- Holds one mains outlet in the front of an aluminium channel; eight stand end to end at a pitch of 48.5. 80,000 a year.
- Datum: front face and the outlet's centre.
- Outlet: flange 33 x 41.5, 2 thick, corners R1.2; behind it a body of 29.6 x 38.1, corners R6.8, long side along the channel. It enters from the front. Four latches on its long sides, 7.5 either side of centre, stand 0.7 proud and catch 4.05 behind the face. A further barb at the middle of each long side, 5 wide and 0.7 proud, must pass freely.
- Channel: mouth 39.4 between lips 1.3 thick; 41.8 inside. Ledges 3.9 behind the face, each 1.3 wide and starting 17.8 from centre. Between ledge and wall lies a trough, 1.8 wide and 1.7 deep. The walls must not spread.
- Loads: 150 N push, 60 N pull. Flame-retardant, indoors.

At 80,000 a year this is a moulding, in PA6-GF30 V0. All its steps face front or back, so two mould halves form it without a slide.

The face is 39 wide, 0.2 a side inside the mouth. Rails 41.4 wide and 2.3 thick run under the lips with 1.0 of overlap a side, which takes the pull. Legs 1.4 wide and 1.5 high stand in the troughs and tie the walls together.

A rebate 2 deep sets the flange flush. The window clears the outlet's body by 0.15 a side, so the four latches have 0.55 of hold. A notch 6 long lets the middle barbs through.

Under the flange 1.8 remains. A push of 75 N a side at the window's edge, 1.8 from the rebate's wall, gives 75 x 1.8 / 19 mm³, about 7 MPa.

The rails' corners are chamfered by 0.4 to lead into the channel.

CAD program (CadQuery, mm):

```python
"""Frame."""

import cadquery as cq

DRAFT = 0.5
FIT = 0.15
PITCH = 48.5
FACE_W = 39
FACE_T, RAIL_W, RAIL_T = 3.8, 41.4, 2.3  # the front's thickness, and its rails under the lips
HOOK_W, HOOK_H = 1.4, 1.5  # legs in the troughs, which tie the profile's walls together
SEAM = 0.4
GROOVE_W, GROOVE_L, GROOVE_R = 27, 35.5, 5.5
FLANGE_W, FLANGE_L, FLANGE_R, FLANGE_GAP = 33, 41.5, 1.2, 0.25
FLANGE_T = 2
SKIN = 1.3
BODY_W, BODY_L, BODY_R = GROOVE_W + 2 * SKIN, GROOVE_L + 2 * SKIN, GROOVE_R + SKIN
LATCH_W = 5
BARB = 0.7


def front(depth):
    """The plane that lies this deep behind a piece's front face."""
    return cq.Workplane("XY", origin=(0, 0, -depth))


def rounded(width, length, radius):
    """A rectangle with rounded corners."""
    return cq.Sketch().rect(width, length).vertices().fillet(radius)


def face_plate(length):
    """A length of the front, with the rails that run under the profile's lips."""
    plate = (
        front(FACE_T - RAIL_T)
        .rect(FACE_W, length)
        .extrude(FACE_T - RAIL_T - SEAM, taper=DRAFT)
        .faces(">Z")
        .wires()
        .toPending()
        .extrude(SEAM, taper=45)
    )
    rails = (
        front(FACE_T - RAIL_T)
        .placeSketch(cq.Sketch().rect(RAIL_W, length).vertices().chamfer(SEAM))  # leads into the profile
        .extrude(-RAIL_T - HOOK_H, taper=DRAFT)
    )
    trough = (
        front(FACE_T + HOOK_H)
        .rect(RAIL_W - 2 * HOOK_W, 2 * length)
        .extrude(HOOK_H, taper=DRAFT)
    )
    return plate.union(rails).cut(trough)


# rebate for the flange
rebate = (
    front(FLANGE_T)
    .placeSketch(rounded(FLANGE_W + 2 * FLANGE_GAP, FLANGE_L + 2 * FLANGE_GAP, FLANGE_R + FLANGE_GAP))
    .extrude(FLANGE_T, taper=-DRAFT)
)

# window, notched to let the outlet's middle barbs pass
window = (
    front(FLANGE_T)
    .placeSketch(rounded(BODY_W + 2 * FIT, BODY_L + 2 * FIT, BODY_R + FIT))
    .extrude(-FACE_T)
)
notches = front(FLANGE_T).rect(BODY_W + 2 * (BARB + FIT), LATCH_W + 1).extrude(-FACE_T)

result = face_plate(PITCH).cut(rebate).cut(window).cut(notches)
```
